This piece joins the front left arm's tube to its folding hinge; 50,000 a year.

Datum: the tube's axis is x, outboard; y points to the folding side, z up. The hinge axis crosses at x = 0, y = 14, with its top leaning 4 degrees inboard. It is a 12 mm pin in two flanged bushes, 14 mm outside and 12 long with 1 mm flanges, between fork faces 69.7 mm apart. The open arm stops on the fork 16 mm inboard of the pin.

The tube is 49.9 mm outside, starts at x = 58 and is bonded, with an M5 cross bolt along y at x = 128. The bolt also holds a catch, seated 32 mm from the axis.

From the pin, a turnbuckle's 6 mm pin lies 26 mm outboard and 55.5 mm to the lock side; its jaw is 6.3 mm wide. A 6.5 mm sensor faces the turnbuckle at 44 mm. Leads run through into the tube.

Rotor lift is 500 N at x = 713.

Lift bends the root with 500 N x 0.713 m = 357 N m at the hinge. If the pin takes it alone, the bushes, 57 mm apart between centres, carry 6.3 kN each, or 43 MPa on their bores.

The shape is a hollow barrel, die-cast in A380 over two slides that meet at x = 55. One forms the open heel for the leads, the other the tube's socket. The socket is then bored to 50 mm over 80 mm, which leaves 0.05 mm all round for adhesive. The barrel is weakest at x = 50, where it is 58 mm outside and 51.2 mm inside, and the stress there is 331,000 / 7,520 = 44 MPa.

The heel is cut off square to the hinge, so it meets the stop flat. The knuckles are 67 mm over their faces, which leaves room for the bush flanges. A 6 mm lug takes the turnbuckle's jaw. Flat pads at x = 128 seat the catch and the bolt's nut. The pin bore is reamed in one pass, so both bushes line up.

The model, in build123d:

```python
"""Front left root."""

import math
from collections import namedtuple
from build123d import *

ADD = Mode.ADD
CUT = Mode.SUBTRACT
ASIDE = Mode.PRIVATE
BOTH = (-1, 1)
FRONT, REAR = LEFT, RIGHT = BOTH
UP = (0, 0, 1)


def cos(angle):
    return math.cos(math.radians(angle))


def tan(angle):
    return math.tan(math.radians(angle))


Bore = namedtuple("Bore", "at along d depth thread reamed lead", defaults=(0, False, 0))
PITCH = {3: 0.5, 4: 0.7, 5: 0.8, 6: 1.0, 8: 1.25, 10: 1.5}
CLEAR = {3: 3.4, 4: 4.5, 5: 5.5, 6: 6.6}
PIVOT_OFFSET = 14
PIVOT_D = 12
HEEL, ROOT_L, SOCKET_FLOOR, KNUCKLE, ROOT_BOLT, ROOT_PAD = 16, 138, 58, 33.5, 128, 32
LOCK_Y = -54
LINK_PIN = 26
OFF_CENTRE = 1.5
SENSOR_X = 44
SENSOR_SIZE = (6.5, 16)
ARM_RISE = {FRONT: -4, REAR: 2}


def box(w, h, r=0, at=(0, 0)):
    """The corners of a rectangle."""
    return [(at[0] + a * w / 2, at[1] + b * h / 2, r) for a, b in ((-1, -1), (1, -1), (1, 1), (-1, 1))]


def outline(corners, inset=0):
    """A sketch through corners (x, y) or (x, y, radius), drawn in by inset."""
    spots = [Vector(*c[:2]) for c in corners]
    hand = math.copysign(1, sum(a.cross(b).Z for a, b in zip(spots, spots[1:] + spots[:1])))
    runs = []
    for k, corner in enumerate(corners):
        come, go = (spots[k] - spots[k - 1]).normalized(), (spots[(k + 1) % len(spots)] - spots[k]).normalized()
        spot = spots[k] + Vector(0, 0, hand).cross(come + go) * (inset / (1 + come.dot(go)))
        if len(corner) > 2 and corner[2]:
            radius = max(corner[2] - inset * math.copysign(1, hand * come.cross(go).Z), 0.3)
            half = come.get_angle(go) / 2
            runs.append([spot - come * radius * tan(half), spot + (go - come).normalized() * radius * (1 / cos(half) - 1), spot + go * radius * tan(half)])
        else:
            runs.append([spot])
    edges = []
    for run, following in zip(runs, runs[1:] + runs[:1]):
        edges += [Edge.make_three_point_arc(*run)] if len(run) > 1 else []
        edges.append(Edge.make_line(run[-1], following[0]))
    return Face(Wire(edges))


def pad(corners, start, end, draft=0, on=Plane.XY, mode=ADD, inset=0):
    """Extrudes a sketch between two heights over a plane; draft narrows it toward the end."""
    foot = on.offset(start) * outline(corners, inset)
    if not draft:
        return extrude(foot, end - start, dir=on.z_dir, mode=mode)
    return loft([foot, on.offset(end) * outline(corners, inset + abs(end - start) * tan(draft))], ruled=True, mode=mode)


def spin(profile, at=(0, 0), on=Plane.XY, mode=ADD):
    """Revolves a profile of (radius, height) about the plane's normal through a point."""
    origin = on.from_local_coords(at[:2])
    return revolve(Plane(origin, x_dir=on.x_dir, z_dir=-on.y_dir) * outline(profile), Axis(origin, on.z_dir), mode=mode)


def post(d, start, end, at=(0, 0), draft=0, on=Plane.XY, mode=ADD):
    """A round boss or hole; draft narrows it toward the end."""
    return spin([(0, start), (d / 2, start), (d / 2 - abs(end - start) * tan(draft), end), (0, end)], at, on, mode)


def drill(bores):
    """Drilled, reamed and tapped holes."""
    for bore in bores:
        core = (bore.d - PITCH[bore.d] if bore.thread else bore.d) / 2
        wall = [(bore.d / 2, bore.thread), (core, bore.thread), (core, bore.depth)] if 0 < bore.thread < bore.depth else [(bore.d / 2, bore.depth)]
        mouth = [(bore.d / 2 + bore.lead + 1, -1), (bore.d / 2, bore.lead)] if bore.lead else [(bore.d / 2, -1)]
        spin([(0, -1), *mouth, *wall, (0, bore.depth + 0.6 * core)], on=Plane(bore.at, z_dir=bore.along), mode=CUT)


def spot(place, *xyz):
    return (place * Pos(*(xyz or (0, 0, 0)))).position


def way(place, *xyz):
    return spot(place, *(xyz or UP)) - place.position


def root_hinge(skew):
    """The hinge's coordinates in an arm root, whose x is the tube's axis."""
    return Rot(0, skew, 0) * Pos(0, PIVOT_OFFSET, 0)


def root_holes(skew):
    hinge = root_hinge(skew)
    return [Bore(spot(hinge, 0, 0, KNUCKLE), -way(hinge), PIVOT_D + 2, 2 * KNUCKLE + 1, reamed=True), Bore(spot(hinge, LINK_PIN, LOCK_Y - OFF_CENTRE, 3), -way(hinge), 6.1, 7),
            Bore((ROOT_BOLT, -ROOT_PAD, 0), (0, 1, 0), CLEAR[5], 9), Bore((ROOT_BOLT, ROOT_PAD, 0), (0, -1, 0), CLEAR[5], 9),
            Bore(spot(hinge, SENSOR_X, -PIVOT_OFFSET - 31, 0), way(hinge, 0, 1, 0), SENSOR_SIZE[0] + 0.1, 8)]


def root_cores(mode=ASIDE):
    """The cast bore, from the heel and from the tube's end, where it keeps a lead-in after boring."""
    waist = SOCKET_FLOOR - 3
    return [spin([(0, -40), (26.9, -40), (25.6, waist - 5), (23, waist - 2), (22.9, waist), (0, waist)], on=Plane.YZ, mode=mode),
            spin([(0, waist), (22.9, waist), (23, SOCKET_FLOOR + 0.5), (23.7, SOCKET_FLOOR + 0.5), (24.7, ROOT_L - 1.3), (26, ROOT_L), (0, ROOT_L)], on=Plane.YZ, mode=mode)]


skew = ARM_RISE[FRONT]
machined = True

hinge = Plane(root_hinge(skew))
ribs = [(r, at + x) for at in (55, 67) for r, x in ((29, 0), (31, 1), (31, 3), (29, 4))]
lug_end = LOCK_Y - OFF_CENTRE + PIVOT_OFFSET - 6.5
with BuildPart() as root:
    spin([(0, -HEEL - 4), (31, -HEEL - 4), (31, 48), (29, 50), *ribs, (29, 78), (30.5, 80), (30.5, 88), (28.5, 90), (28.5, ROOT_L, 1), (0, ROOT_L)], on=Plane.YZ)
    split(bisect_by=Plane(hinge.from_local_coords((-HEEL, 0)), z_dir=hinge.x_dir), keep=Keep.TOP)
    for up in BOTH:
        post(20, up * KNUCKLE, up * 12, draft=-8, on=hinge)
        pad([(-4, 2, 2), (70, -2, 1.5), (70, 2, 1.5), (-4, 8, 2)], up * 31, up * 16, -6, on=hinge)
        pad(box(33, 2 * ROOT_PAD, 1, (ROOT_BOLT - 7.5, 0)), 0, up * 10, 1)
        lug = pad([(LINK_PIN - 18, -28), (LINK_PIN - 6, lug_end, 6), (LINK_PIN + 6, lug_end, 6), (LINK_PIN + 8, -28)], 0, up * 8, 2, mode=ASIDE)
        add(lug & pad(box(200, 200), -3, 3, on=hinge, mode=ASIDE))
        post(PIVOT_D, up * KNUCKLE, up * 27, draft=8, on=hinge, mode=CUT)
        post(PIVOT_D + 3.2, up * KNUCKLE, up * (KNUCKLE - 2.2), draft=45, on=hinge, mode=CUT)  # the bush's lead-in
    root_cores(CUT)
    if machined:
        spin([(0, SOCKET_FLOOR), (25, SOCKET_FLOOR), (25, ROOT_L + 1), (0, ROOT_L + 1)], on=Plane.YZ, mode=CUT)
        drill(root_holes(skew))

result = root.part
```
